The tester's head slides on an upright column and hangs from a nut inside it. We need the piece that joins head and nut through the column's wall. One is needed a year.

All distances are radii from the column's axis. The head has a radial M8 thread from 18 mm to its outer face at 36 mm. The column's wall runs from 9 to 18 mm and has an upright slot 5.6 mm wide, whose ends stop the head. The nut's surface is at 8.85 mm; its hole is 5.6 mm wide with its floor at 5.2 mm.

The piece carries the head's 100 N whenever the clamp is open. If the clamp slips in a fault, it takes 600 N along the column. It also keeps the head from turning. It goes in from outside with the head in place, and nothing may stand out of the head's face.

The piece has to be a screw outside and a plain pin inside, so it is turned from one bar: an M8 thread 16 mm long and a dog of 5.5 x 14 mm. The dog has 0.1 mm of play in the slot and in the nut's hole. It passes through the M8 thread's core, so everything goes in from outside.

With its tip at 5.5 mm the dog enters the nut by 3.3 mm and stays 0.3 mm off the hole's floor. The outer end then lies 0.5 mm below the head's face, with a slot of 1.5 x 2 mm for a screwdriver. The thread tightens against nothing, so medium threadlocker must hold it at this depth: if the key backed out by 3.3 mm, it would leave the nut and the unclamped head would drop.

The fault load decides the material. From the dog's root to the middle of its bearing in the nut is 12.3 mm, so the stress is 600 x 12.3 / 16.3 = 450 MPa. Plain carbon steel could yield there. Heat-treated 42CrMo4 holds it with room to spare, and the 100 N of normal use gives only 75 MPa.

The model, in CadQuery:

```python
"""Column key. z = 0 is the dog's tip, 5.5 mm from the column's axis, and z runs outward."""

import cadquery as cq

KEY_D = 5.5
KEY_L = 30
KEY_DOG = 14
KEY_SLOT = (1.5, 2)


def turned(profile):
    """A body of revolution about z through (diameter, z)."""
    return (
        cq.Workplane("XZ")
        .polyline([(d / 2, z) for d, z in profile])
        .close()
        .revolve(360, (0, 0, 0), (0, 1, 0))
    )


key = turned([(0, 0), (KEY_D - 1, 0), (KEY_D, 0.5), (KEY_D, KEY_DOG), (6.4, KEY_DOG), (8, KEY_DOG + 0.8), (8, KEY_L - 0.8), (6.4, KEY_L), (0, KEY_L)])
key = key.cut(
    cq.Workplane("XY", origin=(0, 0, KEY_L - KEY_SLOT[1]))
    .box(16, KEY_SLOT[0], KEY_SLOT[1], centered=(True, True, False))
)

result = key
```
